We need a servo motor's rear cover, over its encoder. Zero is the bracket's rear face, heights rearward, y up from the shaft, angles seen from behind.

- Bracket: 58.6 mm across, corners relieved; spigot 51.3 mm, 3.6 mm high, with a 1.5 mm O-ring in a 49.3 mm groove. M2.5 threads on radius 30 at 32° and every 90°. M3 heads, 5.5 mm across, stand 1 mm proud on radius 31 at 58° and every 90°.
- Encoder: 46 mm across up to 8.7 mm; its plug and wires reach 11.6 mm.
- Lead: leaves upward, leaning 30° forward, through a cone grommet 10 mm across and 3 mm deep. A 21 x 12 mm cap clamps it with two 2.2 mm tapping screws, 15.4 mm apart. The cap's seat is centred at y = 33.8, height 5.4.

Stay within 22 mm of the bracket. IP65, 85 °C, 100,000 a year.

The shape is a cup with a slanted tower, and at 100,000 a year it should leave the mould finished. I use flame-retardant PBT with 30% glass.

The cup is 14.5 mm deep with a 2 mm end wall, which leaves 0.9 mm over the plug and wires. Its bore is 51.7 mm at the mouth, with a lead-in, and squeezes the O-ring by about a fifth. The corners are notched over the M3 heads, and the thick lobes are cored out.

The tower is what makes the tool difficult. The grommet's cone has a half angle of 31.5°, 1.5° more than the lean, so one upright slide forms both the cone and the wire duct below it and still pulls out. The cap screws' slanted 1.75 mm pilots are open in three bands, to the front, the rear and the front again. The two mould halves form them, and no slanted slide is needed.

The model, in build123d:

```python
"""Encoder cover. z runs rearward from the motor's mounting face; the bracket's rear face, the brief's zero, is at z = 53."""

import math
from build123d import *

FLANGE = 60
LEAD_IN, EDGE, ROOT_R = 0.5, 0.3, 0.6  # chamfers; inside corners of castings and mouldings
RELIEF, RELIEF_R, LOBE_R = 20.5, 5, 3  # corner reliefs: distance from the axis, hollow radius, crest radius
BRACKET_SCREW_R = 31
BRACKET_SCREW_A = 58
PLAY = 0.1
CLEAR = {2: 2.4, 2.5: 2.9, 3: 3.4}  # clearance holes, ISO 273
BRACKET_Z = 53
NOTCH_R = 3.2
NOTCH_Y, NOTCH_CORNER = 12.3, 4  # where a screw's notch ends on the side face, and its radius
BODY_L, COVER_WALL, COVER_INSET, COVER_DRAFT, MOULD_DRAFT = 67.5, 2, 0.7, 1.5, 1
COVER_BORE, NOTCH_Z, LUG_Z, LUG_X, LUG_Y = 51.7, 56, 57.5, 12, 22.8
COVER_SCREW_R, COVER_SCREW_A, COVER_SINK_D, LOBE_CORE_D = 30, 32, 4.9, 4
TOWER_W, TOWER_Y, TOWER_Z, TOWER_TILT = 21, 33.8, 58.4, 30  # the middle of the cap's seat, which leans forward
CAP_L = 12
CAP_SCREW_SPAN = 15.4
CAP_PILOT, PILOT_BANDS_Y = 1.75, (26.6, 29.6, 31.7, 35)  # for the tapping screws
TOWER_CORE_W, TOWER_CORE_Y, TOWER_CORE_WEB = 3.6, 33, 2.2  # cores from the front and from the rear, and where they stop short of the pilots
GROMMET_D = 10
GROMMET_L = 3
GROMMET_CONE = TOWER_TILT + 1.5
BASE = (Align.CENTER, Align.CENTER, Align.MIN)


def slope(degrees):
    return math.tan(math.radians(degrees))


def polar(radius, degrees):
    return radius * math.cos(math.radians(degrees)), radius * math.sin(math.radians(degrees))


def circle_of(radius, count, start=0):
    return [polar(radius, start + k * 360 / count) for k in range(count)]


BRACKET_SCREWS = circle_of(BRACKET_SCREW_R, 4, BRACKET_SCREW_A)
COVER_SCREWS = circle_of(COVER_SCREW_R, 4, COVER_SCREW_A)
TOWER_FOOT_Y = TOWER_Y - (TOWER_Z - BRACKET_Z) * slope(TOWER_TILT)
TOWER = Plane((0, TOWER_Y, TOWER_Z), x_dir=(-1, 0, 0), z_dir=(0, *polar(1, -TOWER_TILT)))  # the outlet cap's seat


def profile(*points, plane=Plane.XZ):
    """A closed outline; on the default plane, a half section of (radius, z) points."""
    with BuildSketch(plane) as sketch:
        with BuildLine():
            Polyline(*points, close=True)
        make_face()
    return sketch.sketch


def drafted(sketch, high, angle):
    """A level outline drawn up along z; its sides lean in by the angle."""
    with BuildPart() as prisms:
        for face in sketch.faces():
            with BuildPart() as prism:
                extrude(face, amount=high, dir=(0, 0, 1))
                draft(prism.faces().filter_by(Plane.XY, reverse=True), Plane.XY.offset(face.center().Z), angle)
    return prisms.part


def body_outline(z, inset):
    """The square with four relieved corners that housing, bracket and cover share."""
    across, between = FLANGE - 2 * inset, 2 * (RELIEF - inset)
    with BuildSketch(Plane.XY.offset(z)) as sketch:
        Rectangle(across, between)
        Rectangle(between, across)
        fillet([v for v in sketch.vertices() if max(abs(v.X), abs(v.Y)) > RELIEF + 1], LOBE_R - inset)
        fillet([v for v in sketch.vertices() if max(abs(v.X), abs(v.Y)) < RELIEF + 1], RELIEF_R + inset)
    return sketch.sketch


def screw_notches(z):
    """Room for the heads of the four bracket screws, open to the outside."""
    size, inner = 4 * NOTCH_R, BRACKET_SCREWS[0][1] - NOTCH_R
    with BuildSketch(Plane.XY.offset(z)) as sketch:
        with PolarLocations(0, 4), Locations((NOTCH_Y + size / 2, inner + size / 2)):
            RectangleRounded(size, size, NOTCH_CORNER)
    return sketch.sketch


def cover_room():
    """Room for the encoder, and cores in the lobes"""
    with BuildPart() as room:
        with BuildSketch(Plane.XY.offset(BRACKET_Z)):
            Circle(COVER_BORE / 2)
            with PolarLocations(COVER_SCREW_R, 4, BRACKET_SCREW_A):
                Circle(LOBE_CORE_D / 2)
        extrude(amount=BODY_L - BRACKET_Z - COVER_WALL, taper=MOULD_DRAFT)
        fillet(room.edges().group_by(Axis.Z)[-1], ROOT_R)
        with Locations((0, 0, BRACKET_Z)):
            Cone(COVER_BORE / 2 + EDGE, COVER_BORE / 2 - EDGE, 2 * LEAD_IN, align=BASE)  # lead-in for the O-ring
    return room.part


def gland_seat():
    """The grommet's cone, wide enough for an upright slide to leave it, and the flue for the wires under it"""
    floor, radius = TOWER.offset(-GROMMET_L), GROMMET_D / 2 - GROMMET_L * slope(GROMMET_CONE)
    foot = Plane(floor.origin - (0, CAP_L, 0), x_dir=floor.x_dir, z_dir=floor.z_dir)
    with BuildPart() as seat:
        for plane, r in ((TOWER, GROMMET_D / 2), (floor, radius), (foot, radius - CAP_L * slope(MOULD_DRAFT))):
            with BuildSketch(plane):
                Circle(r)
        loft(ruled=True)
    return seat.part


def tower_cores(rear):
    """What the mould's rear or front half takes out of the tower"""
    # The cap screws' slanted pilots are open in three bands, to the front, the rear and the front, so that they need no slanted slide
    bands = list(zip(PILOT_BANDS_Y, PILOT_BANDS_Y[1:]))
    side, start, bands = (1, BODY_L, bands[1:2]) if rear else (-1, BRACKET_Z, bands[::2])
    low, high = bands[0][0] - 2 * PLAY, TOWER_CORE_Y if rear else bands[0][1] + 2 * PLAY
    with BuildPart() as cores:
        with BuildSketch(Plane.XY.offset(start)):
            with Locations((CAP_SCREW_SPAN / 2, (low + high) / 2)):
                RectangleRounded(TOWER_CORE_W, high - low, LEAD_IN)
        extrude(amount=-side * CAP_L)
        draft(cores.faces().filter_by(Plane.XY, reverse=True), Plane.XY.offset(start), -side * MOULD_DRAFT)
        split(bisect_by=Plane(TOWER.from_local_coords((0, side * TOWER_CORE_WEB)), z_dir=TOWER.y_dir * side))
        for low, high in bands:
            with BuildPart():
                with BuildSketch(TOWER):
                    with Locations((-CAP_SCREW_SPAN / 2, side * TOWER_CORE_WEB)):
                        SlotCenterToCenter(2 * TOWER_CORE_WEB, CAP_PILOT, rotation=90)
                extrude(amount=-CAP_L)
                with Locations((0, low, TOWER_Z)):
                    Box(TOWER_W, high - low, 2 * CAP_L, align=(Align.CENTER, Align.MIN, Align.CENTER), mode=Mode.INTERSECT)
        mirror(about=Plane.YZ)
    return cores.part


deep, top = BODY_L - BRACKET_Z, FLANGE / 2 - COVER_INSET
crest, brow = TOWER.from_local_coords((0, CAP_L / 2)), TOWER.from_local_coords((0, CAP_L / 2 + EDGE, -1))
lug = COVER_SCREWS[1]
with BuildPart() as cover:
    # Outlet tower
    with BuildSketch(Plane.XY.offset(BRACKET_Z)):
        Rectangle(TOWER_W + LEAD_IN, FLANGE, align=(Align.CENTER, Align.MIN))
    extrude(amount=deep, taper=MOULD_DRAFT)
    extrude(profile((RELIEF, BRACKET_Z), (TOWER_FOOT_Y, BRACKET_Z), (crest.Y, crest.Z), (brow.Y, brow.Z),
                    (top - 1, BODY_L - LEAD_IN), (RELIEF, BODY_L - LEAD_IN), plane=Plane.YZ), amount=TOWER_W, both=True, mode=Mode.INTERSECT)
    with BuildPart() as shell:
        add(drafted(body_outline(BRACKET_Z, COVER_INSET), deep, COVER_DRAFT))
        fillet(shell.faces().sort_by(Axis.Z)[-1].edges(), LEAD_IN)
    # Notches over the bracket screws, and the step down to the screw beside the tower
    add(drafted(screw_notches(BRACKET_Z), NOTCH_Z - BRACKET_Z, MOULD_DRAFT), mode=Mode.SUBTRACT)
    with BuildSketch(Plane.XY.offset(LUG_Z), mode=Mode.PRIVATE) as step:
        with Locations((-LUG_X, LUG_Y)):
            RectangleRounded(RELIEF, RELIEF, NOTCH_CORNER, align=(Align.MAX, Align.MIN))
    add(drafted(step.sketch, deep, -MOULD_DRAFT), mode=Mode.SUBTRACT)
    for hollow in (cover_room(), gland_seat(), tower_cores(rear=False), tower_cores(rear=True)):
        add(hollow, mode=Mode.SUBTRACT)
    # Screw holes, three of them sunk
    with Locations(*COVER_SCREWS):
        Hole(CLEAR[2.5] / 2, LUG_Z)
    with Locations(*[(*place, LUG_Z) for place in COVER_SCREWS if place != lug]):
        Cone(COVER_SINK_D / 2, COVER_SINK_D / 2 + deep * slope(MOULD_DRAFT), deep, align=BASE, mode=Mode.SUBTRACT)

result = cover.part
```
